A stamping die stands on three bars, with slug trays between them. Please design the outer bar. It serves on the left and, turned half round, on the right: 24 a year.

It holds the lower shoe 120 mm above the clamping plate. The shoe is 476 mm front to back and needs support over that whole length. From the bar's centre, M10 screws come from both plates at 100 mm to front and rear, and reach 15 mm in. 10 mm dowels reach 20 mm in, at 180 mm from below and at 60 mm from above.

Beside the left bar, towards the tool's middle, slugs fall through an opening in the shoe that starts 19 mm from the bar's centre line and is 32 mm wide, central front to back. On its outer side, brackets fall from 26 mm outward. The closed press puts 174 kN on the three bars together. Expect oil and dirt.

The bar is a spacer in compression that must also let slugs and brackets past. I made it 45 mm wide, 476 long and 120 high, which leaves 3.5 mm to the falling brackets.

On the inner side that width would cover 3.5 mm of the slug opening. A groove 40 mm wide and 5 deep, over the full height, sets the face back to 17.5 mm from the centre line, so slugs pass with 1.5 mm to spare. Only the left bar needs it, but with the groove in both, one part fits either side.

Even if one bar took all the force, the stress would be 174,000 / (45 x 476 - 40 x 5) = 8 MPa, so mild steel S235 is enough. The bar is sawn, milled and drilled, then ground together with the other two: a higher bar would carry the shoe alone. Threads and dowel holes are 22 mm deep, so neither screws nor dowels reach the bottom.

The model, in CadQuery:

```python
"""Parallel."""

import cadquery as cq


def pairs(*spots):
    """Each spot, and its twin across the bar's middle, y = 0."""
    return [(x, side * y) for x, y in spots for side in (-1, 1)]


PITCH_OF = {6: 1, 8: 1.25, 10: 1.5, 12: 1.75}
CORE = {6: 5, 8: 6.8, 10: 8.5, 12: 10.2}
THREAD = 22  # depth of tapped holes
LOWER_W = 476
PARALLEL_H = 120
PARALLEL_W = 45
CHUTE_W, CHUTE_DEPTH = 40, 5  # groove in the outer parallels, which lets the parting slug by
PARALLEL_SCREW, PARALLEL_DOWEL, BASE_DOWEL = 100, 60, 180


def holes(spots, d, z, depth):
    """Upright holes from level z: upward, or downward if the depth is negative."""
    return cq.Workplane("XY", origin=(0, 0, z)).pushPoints(spots).circle(d / 2).extrude(depth)


def tapped(spots, m, z, depth):
    """Blind threads, drilled three pitches deeper."""
    core_depth = depth + 3 * PITCH_OF[m] * depth / abs(depth)
    return holes(spots, m, z, depth).union(holes(spots, CORE[m], z, core_depth))


def parallel(screw, dowels=(None, None)):
    part = cq.Workplane("XY").box(PARALLEL_W, LOWER_W, PARALLEL_H, centered=(True, True, False))
    for z, way, dowel in zip((0, PARALLEL_H), (1, -1), dowels):
        part = part.cut(tapped(pairs((0, screw)), 10, z, way * THREAD))
        if dowel:
            part = part.cut(holes(pairs((0, dowel)), 10, z, way * THREAD))
    return part


chute = (
    cq.Workplane("XY", origin=(PARALLEL_W / 2 - CHUTE_DEPTH, 0, 0))
    .box(PARALLEL_W, CHUTE_W, PARALLEL_H, centered=(False, True, False))
)

result = parallel(PARALLEL_SCREW, (BASE_DOWEL, PARALLEL_DOWEL)).cut(chute)
```
